- Job: a lid over the encoder at the back of a servo motor, against coolant spray and knocks. It comes off for service.
- Datum: the joint face of the shield in front of it, 116 mm square with corners chamfered 13.
- The shield's spigot is 109.94 across and 9 long, with a 106 x 2 O-ring in a groove that is 107 across its floor and starts 4 from the joint.
- The shield has four M4 threads on a 128 circle, at the corners.
- The encoder is 56 across and reaches 30 behind the joint; its lead loops out to a radius of about 48.
- After years in service the O-ring sticks, and the lid must still come off without damage.
- 6,000 a year.

A closed box with thin walls and screw holes at its corners suits die casting in A380. The holes are cored, so only the mouth is machined: a 110 mm bore for the spigot, with a 20° cone that leads the O-ring in.

The cover is 39 long with a 3.5 mm end wall, which leaves 5.5 mm behind the encoder. The M4 screws pass right through the corners. Their heads sit in wells 5 deep, and struts 9 wide carry the clamping force straight to the joint, while the corners beside them are cored out. Pins from both die halves meet 21 mm in, so neither is long and thin.

For the stuck O-ring there are two pry slots at opposite corners of the joint, 7 wide and 2 high. Two blades lift the lid evenly.

CAD program (build123d, mm):

```python
"""Encoder cover."""

import math
from functools import cache
from build123d import *

SIDE, CORNER = 116, 13
HALF = SIDE / 2
COVER_Z = 292
LENGTH = 331
COVER_L = LENGTH - COVER_Z
COVER_PARTING = 11
DIE_STEP = 0.25
COVER_EDGE = 0.8
COVER_NOTCH_X, COVER_NOTCH_W, COVER_NOTCH_DEPTH = -22, 7, 3.5
PRY_W, PRY_H, PRY_DEPTH, PRY_ANGLE = 7, 2, 4, 45  # two opposite slots in which blades lever the cover off
DRAFT, CORE_DRAFT, STOCK = 1.2, 2.5, 0.5
SKIN, INNER_WALL_D, ROOM_R, ROOM_DRAFT, END_WALL = 2, 113, 1.9, 1.2, 3.5  # the castings' cored corners
REGISTER_D = 110
SPIGOT_L = 9
O_LEAD_L, O_LEAD_ANGLE = 2.5, 20  # ISO 3601-2: the mouth is 111.8, the greased ring 111
LEAD_IN = 0.6
COVER_CIRCLE = 128
COVER_SEAT = 34
COVER_WELL = 8
COVER_STRUT, COVER_PINS_MEET = 9, 21  # the cover's screws clamp through struts, cored from both ends
CLEARANCE = {3: 3.4, 4: 4.5, 5: 5.5, 8: 9}
RIB = 3


def polar(r, angle):
    return r * math.cos(math.radians(angle)), r * math.sin(math.radians(angle))


def lean(depth, angle=CORE_DRAFT):
    return depth * math.tan(math.radians(angle))


def corners(circle):
    return [polar(circle / 2, 45 + 90 * k) for k in range(4)]


def section(points):
    """Half section (r, z) to revolve; the corners marked by a third number are rounded."""
    with BuildSketch(Plane.XZ) as sketch:
        Polygon(*[p[:2] for p in points], align=None)
        for r, z, size in (p for p in points if len(p) == 3):
            fillet(sketch.vertices().sort_by_distance((r, z, 0))[0], size)
    return sketch.sketch


def octagon(z=0, inset=0):
    with BuildSketch(Plane.XY.offset(z)) as sketch:
        Rectangle(SIDE - 2 * inset, SIDE - 2 * inset)
        chamfer(sketch.vertices(), CORNER - inset * (2 - math.sqrt(2)))
    return sketch.sketch


def corner_rooms(z, pads, struts=None):
    """What a casting has between its round inner wall and its skin, less the pads (x, y, width, height) and struts."""
    with BuildSketch() as between:
        add(octagon(inset=SKIN))
        Circle(INNER_WALL_D / 2, mode=Mode.SUBTRACT)
        for x, y, width, height in pads:
            with Locations((x, y)):
                Rectangle(width, height, mode=Mode.SUBTRACT)
        if struts:
            add(struts, mode=Mode.SUBTRACT)
    with BuildSketch(Plane.XY.offset(z)) as rooms:
        add([face for face in between.faces() if face.area > 30])
        fillet(rooms.vertices(), ROOM_R)
    return rooms.sketch


def circles(places, d, z):
    with BuildSketch(Plane.XY.offset(z)) as sketch:
        with Locations(*places):
            Circle(d / 2)
    return sketch.sketch


def ribs(angles, r0, r1, z, width=RIB):
    with BuildSketch(Plane.XY.offset(z)) as sketch:
        for angle in angles:
            with Locations(polar((r0 + r1) / 2, angle)):
                Rectangle(r1 - r0, width, rotation=angle)
    return sketch.sketch


def register_line(face, way):
    """Bore for a spigot and its O-ring, from the mouth inward."""
    r = REGISTER_D / 2
    return [(r + lean(O_LEAD_L, O_LEAD_ANGLE), face), (r, face + way * O_LEAD_L), (r, face + way * (SPIGOT_L + 0.5))]


def bore_cut(line):
    return section([(0, line[0][1]), *line, (0, line[-1][1])])


COVER_BORE = [*register_line(0, 1), (REGISTER_D / 2 - 2, SPIGOT_L + 0.5)]


@cache
def cover_casting():
    floor, mouth = COVER_L - END_WALL, REGISTER_D / 2 - STOCK + 0.1
    with BuildPart() as body:
        extrude(octagon(COVER_PARTING, DIE_STEP), -COVER_PARTING, taper=DRAFT)
        extrude(octagon(COVER_PARTING), COVER_L - COVER_PARTING, taper=DRAFT)
        chamfer(body.faces().sort_by(Axis.Z)[-1].edges(), COVER_EDGE)
        chamfer(body.faces().sort_by(Axis.Z)[0].edges(), LEAD_IN)
    with BuildPart() as rooms:
        struts = ribs(range(45, 360, 90), mouth, 0.65 * SIDE, 0, COVER_STRUT)
        extrude(corner_rooms(0, [(COVER_NOTCH_X, HALF, COVER_NOTCH_W + 4, SIDE / 4)], struts), floor, taper=ROOM_DRAFT)
        extrude(ribs(range(45, 360, 90), mouth, 0.65 * SIDE, COVER_L, COVER_WELL + 5), COVER_SEAT - SKIN - COVER_L, taper=CORE_DRAFT, mode=Mode.SUBTRACT)
    with BuildPart() as front:
        revolve(section([(0, 0), (mouth, 0), (mouth - lean(floor, ROOM_DRAFT), floor, 2), (0, floor)]), Axis.Z)
        add(rooms.part)
        with BuildSketch(Plane.XY.offset(COVER_PARTING)):  # a notch in the joint's edge, on the +y side
            with Locations((COVER_NOTCH_X, HALF)):
                RectangleRounded(COVER_NOTCH_W, 2 * COVER_NOTCH_DEPTH, 0.8)
        extrude(amount=-COVER_PARTING, taper=-CORE_DRAFT)
        with BuildSketch(Plane.XY.offset(PRY_H)):
            with PolarLocations((SIDE - CORNER) / math.sqrt(2), 2, start_angle=PRY_ANGLE):
                RectangleRounded(2 * PRY_DEPTH, PRY_W, 0.8)
        extrude(amount=-PRY_H, taper=-2 * CORE_DRAFT)
        extrude(circles(corners(COVER_CIRCLE), CLEARANCE[4], COVER_PINS_MEET), -COVER_PINS_MEET, taper=-ROOM_DRAFT)
    with BuildPart() as rear:
        extrude(circles(corners(COVER_CIRCLE), COVER_WELL, COVER_SEAT), COVER_L - COVER_SEAT, taper=-2 * CORE_DRAFT)
        extrude(circles(corners(COVER_CIRCLE), CLEARANCE[4], COVER_PINS_MEET), COVER_SEAT - COVER_PINS_MEET, taper=-ROOM_DRAFT)
    return body.part, front.part, rear.part


body, front, rear = cover_casting()
with BuildPart() as cover:
    add(body)
    add([front, rear], mode=Mode.SUBTRACT)
    revolve(bore_cut(COVER_BORE), Axis.Z, mode=Mode.SUBTRACT)

result = cover.part
```
